- Connects a floor scrubber's suction hose to the plate above its squeegee.
- Datum: the centre of a 32 mm hole in that plate, on its top face. The plate is 4 mm stainless steel and level.
- The hose has a bore of 38 mm and is 44 mm outside. It leaves straight up.
- A hinge pin ends 27 mm ahead of the datum, 16.5 mm above the plate; the hose must pass it.
- Air, dirty water and grit flow upward at up to 13 kPa of suction. Nothing may catch in the passage.
- The hose tugs sideways with up to 50 N as the squeegee swings.
- Quantity: 100 a year.

A length of standard tube is enough here. I take 304, 38 mm outside with a 1.5 mm wall, since it welds to the stainless plate and stays wet.

The outside matches the hose's bore, so the hose pushes on directly. Size for size it has no squeeze of its own, and the tube has no bead, so a worm-drive clamp must hold it against the tug. The clamp sits near the top of the tube, at least 25 mm above the plate, where its screw clears the hinge pin. With 45 mm of length the hose has more than one diameter to grip. Outside the hose about 5 mm remain to the hinge pin.

The bore is 35 mm over a 32 mm hole. The passage widens in the direction of flow, so no edge faces the grit.

A 50 N tug at the top gives 2.3 N m at the weld, under 2 MPa in the tube. The piece is sawn square, tumbled to take off burrs that would cut the hose, and passivated after welding.

CAD program (build123d, mm):

```python
"""Hose stub."""

from math import cos, radians, tan
from build123d import *

HOSE_BORE = 38
HOSE_STUB_L = 45
Z = Vector(0, 0, 1)


def outline(corners, grow=0.0):
    """A face through corners (u, v) or (u, v, radius), grown all round by grow."""
    points = [Vector(c[0], c[1]) for c in corners]
    turn = 1 if sum(a.cross(b).Z for a, b in zip(points, points[1:] + points[:1])) > 0 else -1
    runs = []
    for k, corner in enumerate(corners):
        a, b = (points[k] - points[k - 1]).normalized(), (points[(k + 1) % len(points)] - points[k]).normalized()
        tip = points[k] + (a + b).cross(Z) * (turn * grow / (1 + a.dot(b)))
        r = corner[2] + grow * (1 if a.cross(b).Z * turn > 0 else -1) if len(corner) > 2 and corner[2] else 0
        half = radians(a.get_angle(b)) / 2
        runs.append([tip - a * r * tan(half), tip + (b - a).normalized() * r * (1 / cos(half) - 1), tip + b * r * tan(half)] if r > 0 else [tip])
    edges = []
    for before, run in zip(runs[-1:] + runs, runs):
        if (run[0] - before[-1]).length > 1e-6:
            edges.append(Edge.make_line(before[-1], run[0]))
        if len(run) == 3:
            edges.append(Edge.make_three_point_arc(*run))
    face = Face(Wire(edges))
    return face if face.normal_at().Z > 0 else -face


def ring_profile(bore, d, length, edge=0.0, z=0.0):
    a, b = bore / 2, d / 2
    corners = [(a + edge, 0), (b - edge, 0), (b, edge), (b, length - edge), (b - edge, length), (a + edge, length), (a, length - edge), (a, edge)]
    return [(r, z + h) for r, h in (corners if edge else corners[::2])]


HOSE_STUB = (HOSE_BORE - 3, HOSE_BORE, HOSE_STUB_L)
profile = ring_profile(*HOSE_STUB)

with BuildPart() as piece:
    with BuildSketch(Plane.XZ):
        add(outline(profile))
    revolve(axis=Axis.Z)

result = piece.part
```
